Two joints of a robot thumb are each moved by a slider on a screw, and a short link carries the force from slider to joint.

With the slider's pin as datum, the joint's pin lies 10 mm away. Both pins are 2 mm, hardened, and the link turns on them. It works in slots 3.1 mm wide; in the slider, the slot's floor is 3.0 mm from the pin's centre.

The worst load comes when a finger presses on the thumb with 40 N while the screw is locked: 97 mm of thumb against a 7.3 mm lever makes 530 N. The link pushes as well as pulls. It works in light grease, and one of its two places is open to dust. The yearly need is 400.

At 10 mm between pins there is hardly any shank, so a waist would save nothing worth having. The outline is two half circles of 2.2 mm radius joined by straight sides, which also serves when the link pushes. The eye leaves 0.8 mm to the slider's slot floor.

It is laser cut from 2.5 mm stainless 304, and the holes are reamed to 2.04 mm to run on the pins. At 400 a year a stamping tool has no case. The thickness leaves 0.6 mm in the slot.

Beside a hole, 2.36 x 2.5 mm of metal takes 530 N at 90 MPa. The pin presses on its hole with 106 MPa, the higher figure, and the reason not to go thinner. The link is tumbled and blackened.

The part in build123d (millimetres):

```python
"""Thumb link."""

import math
from build123d import *

PIN_HOLE = 2.04
THUMB_LINK_L = 10
THUMB_LINK_T = 2.5
THUMB_EYE = 2.2
X = Vector(1, 0, 0)
ADD = Mode.ADD
CUT = Mode.SUBTRACT


def belt(*wheels):
    """The outline that runs anticlockwise round circles (u, v, radius); a negative radius is a hollow."""
    runs = []
    for (u0, v0, r0), (u1, v1, r1) in zip(wheels, wheels[1:] + wheels[:1]):
        turn = math.atan2(v1 - v0, u1 - u0) - math.acos((r0 - r1) / math.hypot(u1 - u0, v1 - v0))
        out = Vector(math.cos(turn), math.sin(turn))
        runs.append((Vector(u0, v0) + out * r0, Vector(u1, v1) + out * r1))
    edges = []
    for (a, b), (c, _) in zip(runs, runs[1:] + runs[:1]):
        edges.append(Edge.make_line(a, b))
        if (c - b).length > 1e-6:
            edges.append(Edge.make_tangent_arc(b, b - a, c))
    return Face(Wire(edges))


def outline(*corners):
    """A polygon through (u, v) or (u, v, corner radius)."""
    points, edges, ends = [Vector(*c[:2]) for c in corners], [], []
    for k, corner in enumerate(corners):
        here = points[k]
        back, on = (points[k - 1] - here).normalized(), (points[(k + 1) % len(points)] - here).normalized()
        short = (corner[2] if len(corner) > 2 else 0) / math.tan(math.radians(back.get_angle(on)) / 2)
        ends.append((here + back * short, here + on * short, -back))
    for (a, b, way), (c, _, _) in zip(ends, ends[1:] + ends[:1]):
        if (b - a).length > 1e-6:
            edges.append(Edge.make_tangent_arc(a, way, b))
        if (c - b).length > 1e-6:
            edges.append(Edge.make_line(b, c))
    return Face(Wire(edges))


def along_x(sketch, start, end, mode=ADD):
    """Extrudes a (y, z) sketch."""
    extrude(Plane.YZ.offset(start) * sketch, amount=end - start, dir=X, mode=mode)


def across(sketch, width, mode=ADD):
    """Extrudes a (y, z) sketch to both sides."""
    along_x(sketch, -width / 2, width / 2, mode)


def bore(at, way, *profile):
    """Cuts a hole whose wall runs through (radius, depth) corners."""
    sketch = outline((0, profile[0][1]), *profile, *([(0, profile[-1][1])] if profile[-1][0] else []))
    revolve(Plane(at, z_dir=way).location * Plane.XZ.location * sketch, Axis(at, way), mode=CUT)


def hole(at, way, d, depth, lead=0):
    bore(at, way, *([(d / 2 + lead, 0), (d / 2, lead)] if lead else [(d / 2, 0)]), (d / 2, depth))


def cross_hole(spot, d, width, lead=0):
    """A pin's hole along x at (y, z), with its lead-in on the right."""
    hole((width / 2, *spot), -X, d, width, lead)


with BuildPart() as link:
    across(belt((0, 0, THUMB_EYE), (0, THUMB_LINK_L, THUMB_EYE)), THUMB_LINK_T)
    for z in (0, THUMB_LINK_L):
        cross_hole((0, z), PIN_HOLE, THUMB_LINK_T)

result = link.part
```
